Design the deck that covers the front of a band saw's coolant tank and holds up the front of the chip tray behind it. x starts at the stand's left face, y at its front, z at the floor.

- It fits between two end panels, inner faces at x = 2.5 and 1147.5, and lies on the front panel's edge at z = 335.5.
- A loose chip trough, 184 mm wide, rests on it at z = 338. The trough's strainer, 49 mm in diameter, hangs 38 mm below that level at x = 1060, y = 95 and drains into the tank.
- The chip tray's underside is at z = 444.5 and needs support along y = 187. Just behind that line the bed's pedestals press down with about 1 kN each, at x = 138 and x = 916.

Coolant and chips fall here all day, and only the coolant should reach the tank, through the strainer. Yearly need: 400.

One piece can do both jobs: a flat floor for the trough, and an upright wall under the tray's front. I laser-cut it from 2.5 mm S235 and bend it once. The corner where coolant would collect then has no seam, and the other edges are welded to the stand.

The upright part works as a beam on edge between the end panels. With 1 kN at each pedestal, the right end carries 0.92 kN, and 0.92 kN x 231 mm = 212 N m. On a section 2.5 mm thick and 109 mm high that is about 43 N/mm², so no separate rail is needed under the tray's front.

The drain hole is 70 mm for a 49 mm strainer. That leaves 10.5 mm all round, so the loose trough need not be put back exactly. What drips from the strainer still falls into the tank.

The model, in build123d:

```python
"""Deck. x and y are the stand's; z = 0 is the face that the trough rests on, 338 above the floor that the stand is on."""

from build123d import *

Z = Vector(0, 0, 1)
ADD = Mode.ADD
CUT = Mode.SUBTRACT
LOW = (Align.CENTER, Align.CENTER, Align.MIN)
STAND_L = 1150
STAND_H = 447
SHEET = 2.5
STEP_Y, STEP_Z = 187, 338  # the step that takes the trough
TROUGH_DRAIN = (1060, 95)


def point(frame, x=0, y=0, z=0):
    return (frame * Pos(x, y, z)).position


def way(frame, direction=Z):
    return point(frame, *direction) - frame.position


def rod(d, span, place=Location(), mode=ADD):
    """A cylinder between two heights on the z axis of place."""
    with Locations(place * Pos(0, 0, min(span))):
        Cylinder(d / 2, abs(span[1] - span[0]), align=LOW, mode=mode)


def outline(corners):
    """A sketch through corners (u, v) or (u, v, radius)."""
    area = sum(a[0] * b[1] - a[1] * b[0] for a, b in zip(corners, [*corners[1:], corners[0]]))
    with BuildSketch() as sketch:
        Polygon(*[c[:2] for c in corners[::1 if area > 0 else -1]], align=None)
        for c in corners:
            if len(c) > 2:
                fillet(sketch.vertices().sort_by_distance((*c[:2], 0))[0], c[2])
    return sketch.sketch


def prism(axis, span, shape, mode=ADD, place=Location()):
    """Corners or a sketch extruded along "x" (drawn in y, z), "y" (in x, z) or "z" (in x, y)."""
    plane = {"x": Plane.YZ.offset(min(span)), "y": Plane.XZ.offset(-max(span)), "z": Plane.XY.offset(min(span))}[axis]
    sketch = outline(shape) if isinstance(shape, list) else shape
    extrude(place * plane.location * sketch, abs(span[1] - span[0]), dir=way(place, plane.z_dir), mode=mode)


def strip(line, t, radius=None):
    """The section of sheet t thick, folded along its middle line."""
    radius, sides = radius or t, ([], [])
    ways = [(Vector(*b) - Vector(*a)).normalized() for a, b in zip(line, line[1:])]
    for k, p in enumerate(line):
        a, b = ways[max(k - 1, 0)], ways[min(k, len(ways) - 1)]
        mitre = Z.cross(a + b) / (1 + a.dot(b)) * t / 2
        for side, s in zip(sides, (1, -1)):
            bend = [radius + t * (s * a.cross(b).Z < 0)] if 0 < k < len(ways) else []
            side.append((p[0] + s * mitre.X, p[1] + s * mitre.Y, *bend))
    return sides[0] + sides[1][::-1]


with BuildPart() as deck:
    prism("x", (SHEET, STAND_L - SHEET), strip([(0, -SHEET / 2), (STEP_Y + SHEET / 2, -SHEET / 2), (STEP_Y + SHEET / 2, STAND_H - SHEET - STEP_Z)], SHEET))
    rod(70, (-SHEET, 0), Pos(*TROUGH_DRAIN), CUT)

result = deck.part
```
